- Carries the front idler's fork and slides in the track frame to tension the track; the recoil spring works inside it.
- Datum: the idler's axis, as set with a new track. Distances run rearward. As the track stretches, the fork is moved up to 27 mm further forward.
- The idler's teeth reach a radius of 110 mm. Two fork plates, 50 mm apart, are welded to the tube's sides and end at 150 mm.
- The frame's tunnel is 51 mm wide and 41 mm high, from 211 to 451 mm. A fixed block stands at 454 mm, and the fork must be able to move back 50 mm.
- The spring, 31.5 mm across, pushes forward with up to 6.4 kN on a 10 mm plate fixed in the tube from 166.5 to 176.5 mm.
- A loose thrust plate, 43 x 33 mm, behind the spring must slide in the tube and stay inside; its rear face lies at 385 mm as set, and at 403 mm when the spring is let off.
- Greased inside, muddy outside. 400 a year.

Ordered with its inner weld bead removed, because the thrust plate has only 0.5 mm of play on each side, a standard 50 x 40 x 3 mm rectangular tube fits this job. It fills the fork's 50 mm, has 0.5 mm of play on every side of the tunnel, and its 34 mm inside height leaves 1.25 mm above and below the spring. So the part is sawn and drilled, with no machining of its faces.

The length follows from its two ends. The front stops at 116 mm, 6 mm behind the idler's teeth. The rear stops at 404 mm, which leaves the 50 mm of travel to the block and still covers the thrust plate when the spring is let off. That makes 288 mm, of which 193 mm are guided with a new track, and 166 mm with the fork 27 mm further forward.

The spring's plate has to be welded where no torch can reach. I drill a 9 mm hole in the top and one in the bottom, 55.5 mm from the front end, for plug welds. At 6.4 kN they see 6400 / (2 x 63.6) = 50 MPa. Both welds must be ground flush: over the last 15 mm of the fork's travel they enter the tunnel, where the play is 0.5 mm.

CAD program (CadQuery, mm):

```python
"""Slide tube. Its front end is z = 0, 116 behind the idler's axis; z runs rearward and y up.

TUNNEL_END and the names in SLIDE_, SPRING_ and TENSION_ that end in START, END or TIP are places along the vehicle, where the idler's axis lies at -678.
"""

import cadquery as cq

TUNNEL_END = -208
SLIDE_W = 50
SLIDE_H = 40
SLIDE_WALL = 3
TENSION_TRAVEL = 50
BLOCK_T = 16
SLIDE_START = -562
SLIDE_END = TUNNEL_END - BLOCK_T - TENSION_TRAVEL
SPRING_DISC = (31.5, 16.3, 2, 2.75)
SPRING_DISCS = 78
SPRING_PRELOAD = 18
SPRING_FREE = SPRING_DISCS * SPRING_DISC[3]
SPRING_FITTED = SPRING_FREE - SPRING_PRELOAD
SPRING_SEAT_T = 10
SEAT_WELD_D = 9
THRUST_T = 12
TENSION_TIP = SLIDE_END - SPRING_PRELOAD - 1  # the thrust plate stays in the tube when the spring is let off
SPRING_END = TENSION_TIP - THRUST_T
SPRING_START = SPRING_END - SPRING_FITTED


def tube(width, height, wall, length):
    """A rectangular tube along z."""
    bore = (
        cq.Workplane("XY")
        .rect(width - 2 * wall, height - 2 * wall)
        .extrude(length)
        .edges("|Z")
        .fillet(0.5)
    )
    return (
        cq.Workplane("XY")
        .rect(width, height)
        .extrude(length)
        .edges("|Z")
        .fillet(wall + 0.5)
        .cut(bore)
    )


weld_holes = (
    cq.Workplane("XZ")
    .center(0, SPRING_START - SPRING_SEAT_T / 2 - SLIDE_START)
    .circle(SEAT_WELD_D / 2)
    .extrude(SLIDE_H, both=True)
)

slide = tube(SLIDE_W, SLIDE_H, SLIDE_WALL, SLIDE_END - SLIDE_START).cut(weld_holes)

result = slide
```
